- Outer half of a toy robot's left thigh, which grips the hip above and the knee below. Datum: knee axis on the seam plane; y backward, z up, depth outward, mm.
- Hip: a 6.6 zinc ball at z 7.6, its stem coming from the inner side.
- Knee: the ABS shin's lug, R2.5 and 1.8 deep on this side, with a 2.6 trunnion that ends at depth 3.6. It bends from 0 to 45°.
- Behind the knee the thigh sinks into a pocket in the shin, 5.1 deep and 12.1 in radius from the knee axis.
- Inner half: its face stands 0.2 back from the seam plane, so that the halves bear on the joints and not on each other; 1.7 × 6 screws at y −7, z 1.2 and y 7.6, z 1.6, reaching 3.2 past the seam.
- Joints hold by friction, dry, without springing back.
- 70 N pull on the leg.
- 200,000 a year, black.

Both joints rub on this piece, one on zinc and one on ABS, so it is moulded in acetal, which runs dry on either.

The screws sit in front of and behind the knee, 14.6 mm apart, so they draw the halves onto hip ball and lug together. The hip socket is 0.08 mm smaller than its ball. At the knee a raised pad on the cheek reaches 0.04 mm into the lug's side and gives the friction there. The trunnion turns in a 2.8 mm hole with play and only carries the pull.

Depth is short, because the back of the thigh must enter the shin's pocket. The rear block is 4.2 deep and its screw pilot 3.75, which would leave a floor of 0.45 mm. A round pad 0.6 high over the pilot brings that to 1.05 mm and still clears the pocket's 5.1. Over the hip ball about 1.2 mm remains.

The part in CadQuery (millimetres):

```python
"""Left thigh outer."""

import math
import cadquery as cq

SKIN_DRAFT = 1.5
DRAFT = 1
PIN_DRAFT = 0.7
PLAY = 0.2
LINE_W, LINE_DEEP = 0.4, 0.2  # panel lines
SMALL_PILOT_D = 1.35
LEAD_IN = 0.3
GRIP = 0.08
SEAT_FLARE, SEAT_RING = 18, 20  # degrees from the seam, and from a socket's pole, over which a seat stands clear
THIGH_L = 7.6
HIP_BALL_D = 6.6
KNEE_BEND = 45
DOME_BOX = (-5.6, 5.6, -1, 13)  # u0, u1, v0, v1 at the parting
DOME_CORNERS = (2.05, 2.05, 3, 3)  # fullness at top right, top left, bottom left, bottom right: 2 is an ellipse, 6 nearly square
DOME_DEPTH = 4.6
DOME_FULL = (2.8, 2.8, 3, 2)  # fullness along the depth, on the sides u0, u1, v0, v1
DOME_TIP = (0, 5.4)  # u, v of the crown
DOME_WIDEST = (0, THIGH_L)  # u, v at which the outline is highest and widest
THIGH_WEB = [(-7, -1.6), (7, -1.6), (8.6, 4), (5.4, 6.4), (-5, 6.6), (-8, 3.2)]
THIGH_WEB_T, KNEECAP, KNEECAP_T, HAM, HAM_T = 3.5, (-9.8, -4.6, -1.9, 3.9), 4.7, (4.8, 10.6, -1.9, 4.7), 4.2
HIP_CAP_D, HIP_CAP_T, KNEE_CAP_D, KNEE_CAP_T, CAP_RIM, CAP_DEEP = 6.6, 5, 5.8, 5.3, 0.8, 0.5
KNEECAP_DENT, KNEECAP_RIBS, HAM_BOSS_D, HAM_BOSS_H = (2.9, 2.1, -0.9, 2.3, 0.6), 5, 4.6, 0.6
HIP_CAP_DROP, HIP_CAP_BAR, HAM_RING_D, HAM_PAD_D, HAM_PAD_H, THIGH_HEEL, THIGH_HEEL_T = 0.4, 1.2, 3.2, 5, 0.6, (4, 7.2, 5, 8), 2.4
THIGH_SCREWS, THIGH_SEAT, THIGH_SCREW_L = [(-7, 1.2), (7.6, 1.6)], 2.8, 6  # they draw the halves onto both hip ball and knee lug
LUG_R, LUG_T, LUG_PLAY, TRUNNION_D, TRUNNION_L = 2.5, 1.8, 0.2, 2.6, 1.8


def tan(degrees):
    return math.tan(math.radians(degrees))


def inset(box, by):
    return box[0] + by, box[1] - by, box[2] + by, box[3] - by


def outline(box, height):
    """The dome's outline, fitted into box at a height over the parting."""
    u0, u1, v0, v1 = DOME_BOX
    um, vm = DOME_WIDEST
    points = []
    for k in range(28):
        turn = (k + 0.5) / 28 * 2 * math.pi
        turn += 0.07 * math.sin(4 * turn)  # closer together at the corners
        c, s, n = math.cos(turn), math.sin(turn), DOME_CORNERS[k // 7]
        size = (abs(c) ** n + abs(s) ** n) ** (-1 / n)
        c, s = c * size, s * size
        u = um + c * (u1 - um if c > 0 else um - u0)
        v = vm + s * (v1 - vm if s > 0 else vm - v0)
        points.append(cq.Vector(
            height,
            box[0] + (u - u0) / (u1 - u0) * (box[1] - box[0]),
            box[2] + (v - v0) / (v1 - v0) * (box[3] - box[2]),
        ))
    ring = points * 3

    def way(k):
        return ((ring[k + 1] - ring[k - 1]) * 8 - (ring[k + 2] - ring[k - 2])) * (1 / 12)

    return cq.Wire.assembleEdges([
        cq.Edge.makeSpline(ring[k:k + 15], tangents=[way(k), way(k + 14)], parameters=list(range(15)), scale=False)
        for k in (7, 21)
    ])


def skin():
    """The dome as one loft, with draft from the parting on."""
    mean, count, rows = sum(DOME_FULL) / 4, 12, []
    for k in range(count):
        turn = math.radians(80) * k / (count - 1)
        rise = math.sin(turn) * (math.cos(turn) ** mean + math.sin(turn) ** mean) ** (-1 / mean)
        sides = inset(DOME_BOX, tan(SKIN_DRAFT) * rise * DOME_DEPTH)
        sides = [
            DOME_TIP[i // 2] + (side - DOME_TIP[i // 2]) * (1 - rise ** n) ** (1 / n)
            for i, (side, n) in enumerate(zip(sides, DOME_FULL))
        ]
        rows.append(outline(sides, rise * DOME_DEPTH))
    return cq.Workplane(obj=cq.Solid.makeLoft(rows))


def post(spot, d, start, end, taper):
    """A round boss, peg or hole along x: d across at start, widening by the angle taper toward end."""
    length = abs(end - start)
    return cq.Workplane(obj=cq.Solid.makeCone(
        d / 2,
        d / 2 + tan(taper) * length,
        length,
        cq.Vector(start, *spot),
        cq.Vector(math.copysign(1, end - start), 0, 0),
    ))


def oblong(box):
    u0, u1, v0, v1 = box
    return [(u0, v0), (u1, v0), (u1, v1), (u0, v1)]


def rounded(points, radius):
    """A polygon with rounded corners."""
    return cq.Sketch().polygon(points + points[:1]).vertices().fillet(radius)


def block(points, radius, depth, edge):
    """A drafted pad on a side half, with a rounded edge."""
    return (
        cq.Workplane("YZ")
        .placeSketch(rounded(points, radius))
        .extrude(depth, taper=2 * DRAFT)
        .faces(">X").edges().fillet(edge)
    )


def ball_socket(ball):
    """A cup about x that grips a ball on a ring between its flared mouth and its pole"""
    r, flare = (ball - GRIP) / 2, math.radians(SEAT_FLARE)
    u, v, mouth = r * math.cos(flare), r * math.sin(flare), r / math.cos(flare)
    pole = ball / 2 * math.sin(math.radians(SEAT_RING))
    middle = r * math.sqrt(0.5)
    return (
        cq.Workplane("XY", origin=(0, 0, THIGH_L))
        .moveTo(-1, 0)
        .lineTo(-1, mouth)
        .lineTo(0, mouth)
        .lineTo(v, u)
        .threePointArc((middle, middle), (math.sqrt(r ** 2 - pole ** 2), pole))
        .lineTo(ball / 2, pole)
        .lineTo(ball / 2, 0)
        .close()
        .revolve(360, (0, 0, 0), (1, 0, 0))
    )


def knee_slot():
    """Room for the shin's lug, from straight to fully bent; a raised pad on the cheek grips the lug"""
    base, depth = cq.Workplane("YZ", origin=(-1, 0, 0)), 1 + LUG_T + LUG_PLAY
    slot = base.circle(LUG_R + PLAY).extrude(depth)
    lug = base.center(0, -3).rect(2 * LUG_R + 0.1, 6).extrude(depth)
    for angle in (0, KNEE_BEND):
        slot = slot.union(lug.rotate((0, 0, 0), (1, 0, 0), angle))
    return slot.cut(post((0, 0), 2 * LUG_R - 0.4, LUG_T - GRIP / 2, LUG_T + LUG_PLAY, 20))


def kneecap_dent():
    low, high, z0, z1, deep = KNEECAP_DENT
    return (
        cq.Workplane("XZ", origin=(0, KNEECAP[0] + deep, 0))
        .placeSketch(rounded([(low, z0), (high, z1), (-high, z1), (-low, z0)], 0.6))
        .extrude(deep + 1)
    )


ham_z, cap_z = (HAM[2] + HAM[3]) / 2, THIGH_L - HIP_CAP_DROP

half = (
    skin()
    .union(block(THIGH_WEB, 1.5, THIGH_WEB_T, 1))
    .union(block(oblong(KNEECAP), 1.2, KNEECAP_T, 0.7))
    .union(block(oblong(HAM), 1.4, HAM_T, 0.7))
    .union(block(oblong(THIGH_HEEL), 0.8, THIGH_HEEL_T, 0.5))
)

for z, d, height in [(0, KNEE_CAP_D, KNEE_CAP_T), (cap_z, HIP_CAP_D, HIP_CAP_T)]:
    cap = post((0, z), d - 0.2, height, 0, DRAFT).faces(">X").edges().fillet(0.3)
    half = half.union(cap).cut(post((0, z), d - 0.2 - 2 * CAP_RIM, height - CAP_DEEP, height, 5))

ham_boss = (
    cq.Workplane("XZ", origin=(0, HAM[1] - 1, ham_z))
    .moveTo(0, -HAM_BOSS_D / 2)
    .threePointArc((HAM_BOSS_D / 2, 0), (0, HAM_BOSS_D / 2))
    .close()
    .extrude(-(1 + HAM_BOSS_H))
)
ham_ring = (
    cq.Workplane("XZ", origin=(0, HAM[1] + HAM_BOSS_H, ham_z))
    .circle(HAM_RING_D / 2 + LINE_W / 2)
    .circle(HAM_RING_D / 2 - LINE_W / 2)
    .extrude(LINE_DEEP / 2)
)
half = (
    half.union(ham_boss)
    .union(post(THIGH_SCREWS[1], HAM_PAD_D, HAM_T - 1, HAM_T + HAM_PAD_H, -5))
    .cut(ham_ring)
)

trunnion = cq.Workplane("YZ").circle((TRUNNION_D + PLAY) / 2).extrude(LUG_T + TRUNNION_L + PLAY)
half = half.cut(kneecap_dent()).cut(ball_socket(HIP_BALL_D)).cut(knee_slot()).cut(trunnion)

hip_bar = (
    cq.Workplane("YZ", origin=(HIP_CAP_T - CAP_DEEP, 0, 0))
    .placeSketch(rounded(oblong((-HIP_CAP_BAR / 2, HIP_CAP_BAR / 2, cap_z - 2, cap_z + 2)), 0.5))
    .extrude(CAP_DEEP - LINE_DEEP)
)
ribs = (
    cq.Workplane("YZ", origin=(KNEECAP_T, KNEECAP[0] + 1.9, (KNEECAP[2] + KNEECAP[3]) / 2))
    .rarray(1, 0.8, 1, KNEECAP_RIBS)
    .rect(1.8, LINE_W)
    .extrude(-LINE_DEEP)
)
half = half.union(hip_bar).cut(ribs)

# Cored holes for thread-forming screws, with a lead-in
for spot in THIGH_SCREWS:
    half = half.cut(post(spot, SMALL_PILOT_D - 0.05, THIGH_SCREW_L - THIGH_SEAT + 0.55, 0, PIN_DRAFT))
    half = half.cut(post(spot, SMALL_PILOT_D + 2 * LEAD_IN, 0, LEAD_IN + 0.1, -45))

result = half
```
